The base of a robot is open below, so that its first drive can be fitted. This part closes it before the base is bolted to a pedestal. Heights run downwards from the seat inside the base.

- The seat is the bottom of a round recess, 248 mm across. The pedestal lies 6 mm below it.
- Twelve M4 threads lie on a 230 mm circle, the first at 15°.
- A rubber gasket of 245 mm diameter lies on the seat and is squeezed from 2 to 1.5 mm.
- Low screw heads, 2.5 mm high, must not touch the pedestal.
- The part carries only the push of the gasket, but must keep it squeezed between screws.
- Coolant can creep under the base; IP65.
- Quantity: 400 a year.

Height decides this plate. Of the 6 mm above the pedestal, the gasket takes 1.5 and the screw heads 2.5. A 2 mm sheet would use up the rest and put the heads on the pedestal, so I take 1.5 mm, which leaves 0.5 mm free.

At that thickness the sheet should be stiff, because the screws are 60 mm apart and the gasket pushes between them. Steel DC01 is three times as stiff as aluminium of the same thickness.

The plate is a 245 mm disc, as large as the gasket, with 1.5 mm of play all round in the recess. Its twelve holes are 5.5 mm, for screws with a 5 mm shoulder that stops the squeeze. It is laser cut flat, with no bends, and zinc plated afterwards against coolant.

The part in CadQuery (millimetres):

```python
"""Floor plate. z runs downwards from its upper face, which lies on the squeezed gasket, 1.5 mm below the seat."""

import cadquery as cq

FLOOR_T = 1.5
CLEARANCE = {3: 3.4, 4: 4.5, 5: 5.5, 6: 6.6}

FLOOR_D = 245

result = (
    cq.Workplane("XY")
    .circle(FLOOR_D / 2)
    .polarArray(230 / 2, 15, 360, 12)
    .circle(CLEARANCE[5] / 2)
    .extrude(FLOOR_T)
)
```
